A robot's 18 kg battery, 460 × 286 × 128 mm, rides in this tray, which is pulled out sideways on two slides so that one person can lift the battery out. From the middle of the tray's underside, x along the travel, the slides' faces stand at y = ±150 and take M4 screws at x = −200, 0 and 200, 30 mm up; the battery has two M5 threads at its handle end (−x), at y = ±100 and 22 mm above its base, and at its other end a plug that enters a fixed socket and must stay free. The battery must not shift when the plug is pushed home or pulled off, nor on rough floors; the bay is sheltered, and 200 trays are needed a year.

The slides carry the tray along both sides, so it needs only two stiff walls, a floor and a hold at the handle end. I laser-cut it from 2 mm 5052 and fold it up in one piece, without welding.

The side walls are 54 mm tall and 300 mm apart outside, flush with the slides. Inside they leave 5 mm beside the battery. That gap is needed for the slide screws' heads, about 2 mm high, as the battery is lowered past them.

A 40 mm lip closes the handle end. Two thumb screws through its 6.6 mm holes draw the battery against it, so pushing and pulling both go straight into the tray; the loose holes allow for the battery's tolerance. The plug's end is open, so its hold on rough floors needs testing.

The corners are notched by 6 mm so that the folds do not meet. A 340 × 200 mm opening lightens the floor.

CAD program (CadQuery, mm):

```python
"""Battery tray. The battery is lowered into it, and two thumb screws draw it against the lip."""

import cadquery as cq

CLEAR = {3: 3.4, 4: 4.5, 5: 5.5, 6: 6.6, 8: 9, 12: 13}
BRACKET = 2
BATTERY = (460, 286, 128)
BATTERY_SCREWS = [(-100, 24), (100, 24)]  # in the tray's lip, as y and height
TRAY, TRAY_Z, TRAY_LIP = (BATTERY[0] + 2 * BRACKET, 300, 54), 194, 40
SLIDE_Z = 224
SLIDE_SCREWS = (-200, 0, 200)


def block(x0, x1, width, z0, z1):
    """Box between two x and two heights, centred across y."""
    return cq.Workplane("XY", origin=((x0 + x1) / 2, 0, z0)).box(x1 - x0, width, z1 - z0, centered=(True, True, False))


relief = 3 * BRACKET
length, width = TRAY[0] / 2 - relief, TRAY[1] - 2 * relief

# floor and side walls; the inside radius of a fold is one thickness
sides = (
    block(-length, length, TRAY[1], 0, TRAY[2])
    .edges("|X and <Z")
    .fillet(2 * BRACKET)
    .cut(block(-length, length, TRAY[1] - 2 * BRACKET, BRACKET, TRAY[2]).edges("|X and <Z").fillet(BRACKET))
)

# floor and lip
lip = (
    block(-TRAY[0] / 2, 0, width, 0, TRAY_LIP)
    .edges("|Y and <X and <Z")
    .fillet(2 * BRACKET)
    .cut(block(-TRAY[0] / 2 + BRACKET, 0, width, BRACKET, TRAY_LIP).edges("|Y and <X and <Z").fillet(BRACKET))
)

window = cq.Workplane("XY").rect(340, 200).extrude(BRACKET).edges("|Z").fillet(20)
battery_holes = cq.Workplane("YZ").pushPoints(BATTERY_SCREWS).circle(CLEAR[6] / 2).extrude(-TRAY[0])
slide_holes = (
    cq.Workplane("XZ")
    .pushPoints([(x, SLIDE_Z - TRAY_Z) for x in SLIDE_SCREWS])
    .circle(CLEAR[4] / 2)
    .extrude(TRAY[1], both=True)
)

result = sides.union(lip).cut(window).cut(battery_holes).cut(slide_holes)
```
